Three small planets in an AGV's hub gearbox need a carrier that hands 48 N m, reversing, to the next stage's sun. Stations run from the wheel's middle: the sun's stub has a 30.01 mm seat up to 21.8 mm and then a hexagon of 24.07 mm across flats to 28.8; its bearing ends at 17.5 mm, where a snap ring of 38.6 mm inside diameter follows; the housing is 64 mm wide from 21.5 mm on. The planets are 31.4 mm across and 10 mm wide, with a 1 mm washer on each side, on 8 mm hardened pins at 22.5 mm radius, and a loose 3 mm ring, held by three M4 screws, will support the pins' far ends; build 500 a year.

I turn it from C45 bar with a 60 mm body, which leaves 2 mm to the housing. A 33.5 mm neck passes through the snap ring and rests against the bearing.

The hexagonal socket, 24 mm across flats, lies between two wider bores, so a broach can go straight through. It is pressed on 0.07 mm tight, and the round bore of 29.97 mm grips the seat, so reversing can't loosen the joint.

Milled windows of 33 mm leave 0.8 mm round each planet, and three posts between them. The posts end 12.2 mm above the windows' floor: 10 for the planet, 2 for the washers and 0.2 of end play. The loose ring screws onto them, so the play needs no setting.

Each pin carries 48/(3 × 0.0225) = 711 N and is pressed into a 7.97 mm hole through 7 mm of steel. The three holes are reamed in one set-up, so that the planets share the load.

CAD program (build123d, mm):

```python
"""Carrier."""

from math import cos, radians, sin, tan
from build123d import *

EDGE = 0.5  # chamfer of turned edges
SLIP = 0.03  # comes off the round bore, so that it grips the sun's seat
GRIP = 0.03  # comes off a hole that holds a dowel
PITCH = {2: 0.4, 3: 0.5, 4: 0.7, 5: 0.8, 6: 1, 8: 1.25}  # ISO coarse threads
DRILL_POINT = 140
SUN_1 = (1, 15, 0.3, 0.05)
PLANET_1 = (1, 30, -0.3, 0.05)
ORBIT_1 = SUN_1[0] * (SUN_1[1] + PLANET_1[1]) / 2
PLANETS_AT = (45, 165, 285)
CARRIER_BEARING = (30, 42, 7)
NEEDLES_1 = (8, 12, 10)
THRUST_1 = (8, 21, 1)
END_PLAY = 0.1
CARRIER_BEARING_X = 10.5
POSTS_AT = [a + 60 for a in PLANETS_AT]
HEXAGON, HEXAGON_X = 24, 22  # the carrier drives the second sun by it; it has found its socket 3 mm before the seat grips
CARRIER_D = 60
CARRIER_X = 22
CARRIER_FACE = 29
PLANET_1_W = 10
PLANET_1_X = CARRIER_FACE + THRUST_1[2] + END_PLAY
CARRIER_RING_X = PLANET_1_X + PLANET_1_W + END_PLAY + THRUST_1[2]  # the ring is screwed down on three posts, which set the planets' end play
CARRIER_OUTSIDE = [(33.5, CARRIER_BEARING_X + CARRIER_BEARING[2], 0.3), (CARRIER_D, CARRIER_X), CARRIER_RING_X]
CARRIER_INSIDE = [(CARRIER_BEARING[0] - SLIP, CARRIER_OUTSIDE[0][1], 0.3), (HEXAGON - 0.5, HEXAGON_X, 1), (30, CARRIER_FACE), CARRIER_RING_X]
CARRIER_WINDOW, CARRIER_TAP = 33, 8.5


def polar(r, angle):
    return r * cos(radians(angle)), r * sin(radians(angle))


def circle_of(r, angles, z=0):
    return [(*polar(r, a), z) for a in angles]


def contour(steps, inside=False):
    """(radius, z) along a stepped cylinder: (diameter, start[, chamfer]) for each step, then the end. Outer corners are chamfered."""
    rows, way, points = steps[:-1], -1 if inside else 1, []
    for k, (d, start, *edge) in enumerate(rows):
        end, ends = rows[k + 1][1] if k + 1 < len(rows) else steps[-1], []
        for other, z, along in ((k - 1, start, 1), (k + 1, end, -1)):
            drop = way * (d - rows[other][0]) / 2 if 0 <= other < len(rows) else 10
            size = min(edge[0] if edge else EDGE, 0.6 * drop)
            ends += [(d / 2 - way * size, z), (d / 2, z + along * size)][::along] if size > 0 else [(d / 2, z)]
        points += ends
    return points


def section(outside, inside=None):
    """Half section of a turned piece, to be revolved about Z."""
    bore = contour(inside, True) if inside else [(0, outside[0][1]), (0, outside[-1])]
    with BuildSketch(Plane.XZ) as sketch:
        Polygon(*contour(outside), *bore[::-1], align=None)
    return sketch.sketch


def drilled(d, depth):
    """A blind hole down from z = 0, with the drill's point."""
    with BuildPart() as hole:
        with BuildSketch(Plane.XZ):
            Polygon((0, 0), (0, -depth - d / 2 / tan(radians(DRILL_POINT / 2))), (d / 2, -depth), (d / 2, 0), align=None)
        revolve(axis=Axis.Z)
    return hole.part


def tapped(d, depth):
    """A tapped hole down from z = 0; the drill goes two and a half pitches deeper."""
    with BuildPart() as hole:
        add(drilled(tap_drill(d), depth + 2.5 * PITCH[d]))
        Cylinder(d / 2, depth, align=(Align.CENTER, Align.CENTER, Align.MAX))
    return hole.part


def tap_drill(d):
    return round(d - PITCH[d] + 0.01, 1)


def windows(orbit, width, z):
    """Room for three planets, open to the outside."""
    with BuildSketch(Plane.XY.offset(z)) as sketch:
        with PolarLocations(orbit + width / 2, len(PLANETS_AT), PLANETS_AT[0]):
            SlotCenterToCenter(width, width)
    return sketch.sketch


with BuildPart() as carrier:
    revolve(section(CARRIER_OUTSIDE, CARRIER_INSIDE), Axis.Z)
    extrude(windows(ORBIT_1, CARRIER_WINDOW, CARRIER_FACE), CARRIER_RING_X - CARRIER_FACE, mode=Mode.SUBTRACT)
    with BuildSketch(Plane.XY.offset(HEXAGON_X)):
        RegularPolygon(HEXAGON / 2, 6, major_radius=False)
    extrude(amount=CARRIER_FACE - HEXAGON_X, mode=Mode.SUBTRACT)
    with Locations(*circle_of(ORBIT_1, PLANETS_AT, CARRIER_FACE)):
        Hole((NEEDLES_1[0] - GRIP) / 2)
    with Locations(*circle_of(ORBIT_1, POSTS_AT, CARRIER_RING_X)):
        add(tapped(4, CARRIER_TAP), mode=Mode.SUBTRACT)

result = carrier.part
```
